Inside a robot's elbow, a small motor turns a hollow shaft through a toothed belt, and we need the pulley on that shaft. It should turn at half the motor's speed.

Datum: the rear face of the plate that carries the shaft's bearing; measure rearwards. The shaft is plain, 25 mm across, and ends at 12.5 mm. A thin 17 mm tube comes out of it and goes on to 21 mm. The tube turns at another speed and needs support here from a 17 × 26 × 5 mm ball bearing, which your part should carry. Stay within 21 mm.

The belt is HTD 3M, 9 mm wide, centred at 11.5 mm. The motor's pulley has 20 teeth, stands 39.3 mm to the side, and guides only the belt's front edge. Torque is 0.64 N m, 0.9 at peak, at up to 2,400 rpm. We build 300 arms a year, with one of these in each.

Half speed from a 20-tooth pulley means 40 teeth, 37.4 mm across the tips. I turn it from 6061-T6 bar and mill the grooves; even at peak, the belt pulls only 0.9 / 0.0191 = 47 N.

The toothed face is 10 mm wide for the 9 mm belt. The one flange, 41 mm across, is at the rear, since the motor's pulley already guides the front edge.

The shaft has no key. Two M3 set screws, 90° apart in a 33 mm hub with a 4 mm wall, hold 0.9 / 0.0125 = 72 N at its surface. The hub is short so that the pulley stays 17.5 mm long in all.

The tube's bearing lies behind the shaft's end, in a 26.03 mm seat, 5 mm deep, bored into the rear of the pulley. There it takes no length of its own. It is bonded in, and 4.5 mm of metal remains between it and the tooth grooves.

CAD program (build123d, mm):

```python
"""Roll pulley. z runs rearwards from the hub's front end, which stands 0.5 mm behind the brief's datum."""

from math import pi, radians, tan
from typing import NamedTuple
from build123d import *

HERE = Location()
AHEAD = Rot(0, 90, 0)
DOWN = Rot(180, 0, 0)
STOCK = 2.5  # on the machined faces of castings
BOND = 0.03
LEAD = 0.5  # chamfer on spigots and bores
DRILL_POINT = 140
PITCH = {3: 0.5, 4: 0.7, 5: 0.8, 6: 1.0, 8: 1.25, 12: 1.75}
TAP_DRILL = {3: 2.5, 4: 3.3, 5: 4.2, 6: 5.0, 8: 6.8, 12: 10.2}


class Round(NamedTuple):
    """A piece of revolution about z: (diameter, from, to) for each step outside and inside."""
    outside: list
    inside: list = []
    edge: float = LEAD


class Holes(NamedTuple):
    """Like holes whose mouths lie at level on the frame's z and look along way."""
    kind: str
    frame: Location
    level: float
    way: int
    at: list
    d: float
    depth: float
    through: bool = False
    sink: tuple = (0, 0)  # counterbore: diameter, depth
    cored: float = 0  # a bore's diameter before it is cut
    mouth: float = 0  # chamfer on a counterbore
    root: float = 0  # radius between a round's wall and its floor

    def places(self, down=0):
        return [self.frame * Pos(x, y, self.level - self.way * down) * (HERE if self.way > 0 else DOWN) for x, y in self.at]

    @property
    def pilot(self):
        """Diameter and full depth of the drill."""
        if self.kind == "tap":
            return TAP_DRILL[self.d], self.depth + (0 if self.through else 2 * PITCH[self.d])
        if self.kind == "ream":
            return round(self.d - 0.2, 1), self.depth + (0 if self.through else 1)
        return self.d, self.depth


class Recess(NamedTuple):
    """A milled seat with round corners, whose floor lies at level on the frame's z."""
    frame: Location
    level: float
    length: float
    width: float
    corner: float
    depth: float = STOCK


def tapped(frame, start, end, at, thread, through=False, sink=(0, 0)):
    return Holes("tap", frame, start, 1 if start > end else -1, at, thread, abs(start - end), through, sink)


def steps_outline(steps, edge, outward):
    """(radius, z) along stepped diameters, with a chamfer on each corner that stands out."""
    points = []
    for k, (d, low, high) in enumerate(steps):
        r = d / 2
        proud = [d > 0 and edge > 0 and (not 0 <= j < len(steps) or outward * (d - steps[j][0]) > 2 * edge) for j in (k - 1, k + 1)]
        points += [(r - outward * edge, low), (r, low + edge)] if proud[0] else [(r, low)]
        points += [(r, high - edge), (r - outward * edge, high)] if proud[1] else [(r, high)]
    return points


def half_section(shape):
    inside = shape.inside or [(0, shape.outside[0][1], shape.outside[-1][2])]
    with BuildSketch(Plane.XZ) as sketch:
        Polygon(*steps_outline(shape.outside, shape.edge, 1), *steps_outline(inside, shape.edge, -1)[::-1], align=None)
    return sketch.sketch


def hole_shape(holes):
    """One hole, its mouth at the origin."""
    r, (drill, deep) = holes.d / 2, holes.pilot
    if holes.kind == "seat":
        points = [(r + LEAD, 0), (r, -LEAD)]
    elif holes.sink[1]:
        points = [(holes.sink[0] / 2 + holes.mouth, 0)] * bool(holes.mouth) + [(holes.sink[0] / 2, -holes.mouth), (holes.sink[0] / 2, -holes.sink[1]), (r, -holes.sink[1])]
    else:
        points = [(r, 0)]
    if holes.through or holes.kind in ("seat", "round"):
        end = holes.depth + holes.through
        points += [(r, -end), (0, -end)]
    else:
        points += [(r, -holes.depth), (drill / 2, -holes.depth), (drill / 2, -deep), (0, -deep - drill / 2 / tan(radians(DRILL_POINT / 2)))]
    with BuildPart() as hole:
        with BuildSketch(Plane.XZ) as section:
            Polygon((0, 0), *points[::-1], align=None)
            if holes.root:
                fillet(section.vertices().sort_by_distance((r, -holes.depth))[0], holes.root)
        revolve(axis=Axis.Z)
    return hole.part


def cut(*features):
    """Takes holes and recesses out of the piece that is being built."""
    for feature in features:
        if isinstance(feature, Recess):
            extrude(recess_outline(feature), amount=feature.depth + 1, mode=Mode.SUBTRACT)
        else:
            with Locations(*feature.places()):
                add(hole_shape(feature), mode=Mode.SUBTRACT)


def recess_outline(recess):
    with BuildSketch(level(recess.frame, recess.level)) as sketch:
        RectangleRounded(recess.length, recess.width, recess.corner)
    return sketch.sketch


def level(frame, z):
    return Plane(frame * Pos(0, 0, z))


def block(xs, ys, zs, mode=Mode.ADD):
    with Locations((sum(xs) / 2, sum(ys) / 2, sum(zs) / 2)):
        Box(*(abs(b - a) for a, b in (xs, ys, zs)), mode=mode)


KEY = {14: (5, 2, 16), 8: (3, 1.2, 12)}  # DIN 6885 by shaft: width, height over the shaft, length
PULLEY_HUB = 7
PULLEY_FLANGE = 1.5
HTD = {5: (0.57, 2.2, 3.2, 11, 1.7, 0.5), 3: (0.38, 1.2, 2, 10, 1.2, 0.3)}  # by pitch: cord over the tips, groove depth and width, face, belt's back, radius of the tips


class Pulley(NamedTuple):
    pitch: int
    teeth: int
    bore: float
    hub: float
    screw: int
    outer_flange: bool = False  # the two pulleys of a belt have their flanges on opposite sides
    hub_length: float = PULLEY_HUB
    seat: tuple = ()  # for a bearing at the far end: diameter, depth

    @property
    def tip(self):
        return self.pitch * self.teeth / pi - 2 * HTD[self.pitch][0]

    @property
    def face(self):
        return self.hub_length + PULLEY_FLANGE, self.hub_length + PULLEY_FLANGE + HTD[self.pitch][3]

    @property
    def blank(self):
        (low, high), flange = self.face, round(self.tip + self.pitch + 1)
        if self.outer_flange:
            steps = [(self.hub, 0, low), (self.tip, low, high), (flange, high, high + PULLEY_FLANGE)]
        else:
            steps = [(self.hub, 0, self.hub_length), (flange, self.hub_length, low), (self.tip, low, high)]
        end = steps[-1][2]
        return Round(steps, [(self.bore, 0, end - self.seat[1]), (self.seat[0], end - self.seat[1], end)] if self.seat else [(self.bore, 0, end)], 0.3)

    @property
    def set_screws(self):
        """One beside a key, else two."""
        angles = (90,) if self.bore in KEY else (90, 180)
        middle = (self.face[0] if self.seat else self.hub_length) / 2
        return [tapped(Pos(0, 0, middle) * Rot(0, 0, a) * AHEAD, self.hub / 2, self.bore / 2 - 1, [(0, 0)], self.screw, True) for a in angles]


BEARING_4, TUBE_BEARING = (25, 37, 7), (17, 26, 5)  # round the hollow shaft, and between its pulley and the cable tube
PULLEY_40 = Pulley(3, 40, BEARING_4[0], 33, 3, True, 4.5, (TUBE_BEARING[1] + BOND, TUBE_BEARING[2]))


def keyway_depth(shaft):
    return shaft / 2 + KEY[shaft][1] + 0.2


pulley = PULLEY_40

_, deep, wide, face, _, tip_round = HTD[pulley.pitch]
with BuildSketch() as teeth:
    Circle(pulley.tip / 2)
    with PolarLocations(pulley.tip / 2 - deep + wide / 2, pulley.teeth):
        Circle(wide / 2, mode=Mode.SUBTRACT)
    fillet(teeth.vertices(), tip_round)
with BuildPart() as piece:
    revolve(half_section(pulley.blank), Axis.Z)
    with BuildSketch(Plane.XY.offset(pulley.face[0])):
        Circle(pulley.tip / 2 + 1)
        add(teeth.sketch, mode=Mode.SUBTRACT)
    extrude(amount=face, mode=Mode.SUBTRACT)
    if pulley.bore in KEY:
        key = KEY[pulley.bore][0]
        block((0, keyway_depth(pulley.bore)), (-key / 2, key / 2), (0, pulley.face[1] + PULLEY_FLANGE), Mode.SUBTRACT)
    cut(*pulley.set_screws)

result = piece.part
```
